- Closes the outside of a tower that hides a lift, on a mobile therapy frame.
- The tower is a hoop of tube, 25 mm wide as seen from the side, 275 mm across and 842 high above the base. Its top corners are bent to 50 mm radius on the tube's centre line.
- Datum: the tower's rear face and the top of the base.
- The hoop has M5 threaded inserts at 12.5 and 262.5 across, at heights of 22 and 420, and at 33 and 242 across, at 820. Their heads stand 0.6 proud of the tube.
- Behind the panel the lift's carriage travels 150 up and down. The heads of its four M8 cap screws, 8 high, run at 86 and 189 across, between heights of 491 and 699, flush with the tube's outer face.
- The panel is taken off to change the lift's actuator.
- It carries no load but knocks, and is wiped clean daily.
- The machine has to stay light.
- 600 a year.

Since the panel only covers, mass decides. In 1.2 mm 5052 it weighs about 0.74 kg; the same sheet in steel would weigh 2.2 kg. It stays flat and is cut on the laser in one pass, with no folds to get in the way of removing it.

The outline matches the hoop: 275 wide, with 62.5 mm top corners, which is the bend's 50 plus half the tube. No edge then stands out to catch clothing. At the bottom it stops 2 mm above the base, and its lower corners are rounded by 3 mm.

Six 5.5 mm holes match the inserts and leave a little play for a welded frame. All lie on the tube's centre line, including the upper pair, which follows the bend. Every screw thus has tube behind it, and the panel lies on the inserts' heads, 0.6 mm off the tube.

Over the carriage's cap screws, only that 0.6 mm would part the panel from their moving heads. Held only at its screws, whose rows are 400 mm apart, the sheet bends that far under a push of 2 or 3 N, so it would rub on them when it is wiped or knocked while the lift runs. The carriage's designer is therefore asked for M8 button heads on screws of the same length, 4.4 mm high instead of 8, which widens the gap to 0.6 + 8 - 4.4 = 4.2 mm. The panel is drawn for these, flat and close to the tube, and mustn't be fitted over cap heads. After the first 0.6 mm the sheet's edges rest on the tube, and it takes over 60 N to close the rest.

The part in CadQuery (millimetres):

```python
"""Outer panel."""

import cadquery as cq

TUBE_H = 25
BASE_TOP = 140
TOWER_L, TOWER_TOP, TOWER_BEND = 275, 982, 50
PANEL_T = 1.2
PANEL_SCREWS = [(x, z) for x0, z in ((12.5, 162), (12.5, 560), (33, 960)) for x in (x0, TOWER_L - x0)]
CLEAR = {3: 3.4, 4: 4.5, 5: 5.5, 6: 6.6, 8: 9, 10: 11, 12: 13.5}

r, top = TOWER_BEND + TUBE_H / 2, TOWER_TOP - BASE_TOP
panel = (
    cq.Workplane("XZ")
    .moveTo(TOWER_L / 2, (2 + top) / 2)
    .rect(TOWER_L, top - 2)
    .extrude(PANEL_T / 2, both=True)
    .edges("|Y").edges("<Z").fillet(3)
    .edges("|Y").edges(">Z").fillet(r)
    .copyWorkplane(cq.Workplane("XZ", origin=(0, -PANEL_T / 2, 0)))
    .pushPoints([(x, z - BASE_TOP) for x, z in PANEL_SCREWS])
    .hole(CLEAR[5])
)

result = panel
```
